Trainees clamp an aluminium casting to a steel plate, and four of these pieces hold its rim down.
- The rim is 10 thick and 22 wide; then the casting's wall rises.
- An M8 socket screw stands in the plate, 20 outside the casting's edge, and pulls with up to 8 kN.
- The piece must press flat on the rim without touching the wall, and lie level with no loose packing.
- A deburring tool passes nearby, so it should stay low.
- It is handled daily with bare hands, among aluminium chips.
- 400 a year.

A strap with a built-in heel needs no packing. It is 70 × 30, laser cut from 25 mm S235 plate, and a 10 mm step is milled underneath. That equals the rim's thickness, so the strap lies level. The heel that remains is 12 long.

With the screw hole of 9 in the middle, the nose reaches 15 on to the rim and stays 7 short of the wall. Nose and heel share the pull almost equally. At 8 kN the 15 mm section beside the hole carries about 113 N m, or 143 MPa, which S235 bears.

The corners have a radius of 4. Tumbling takes off the sharp edges, and zinc keeps rust away.

The model, in CadQuery:

```python
"""Clamp strap."""

import cadquery as cq

WORK_FLANGE = 10
STRAP_L, STRAP_W, STRAP_T, STRAP_HEEL = 70, 30, 15, 12

step = (
    cq.Workplane("XY")
    .box(STRAP_W, STRAP_L - STRAP_HEEL, WORK_FLANGE, centered=(True, False, False))
    .translate((0, -STRAP_L / 2, 0))
)

strap = (
    cq.Workplane("XY")
    .box(STRAP_W, STRAP_L, WORK_FLANGE + STRAP_T, centered=(True, True, False))
    .edges("|Z")
    .fillet(4)
    .cut(step)
    .faces(">Z")
    .workplane(origin=(0, 0, 0))
    .hole(9)
)

result = strap
```
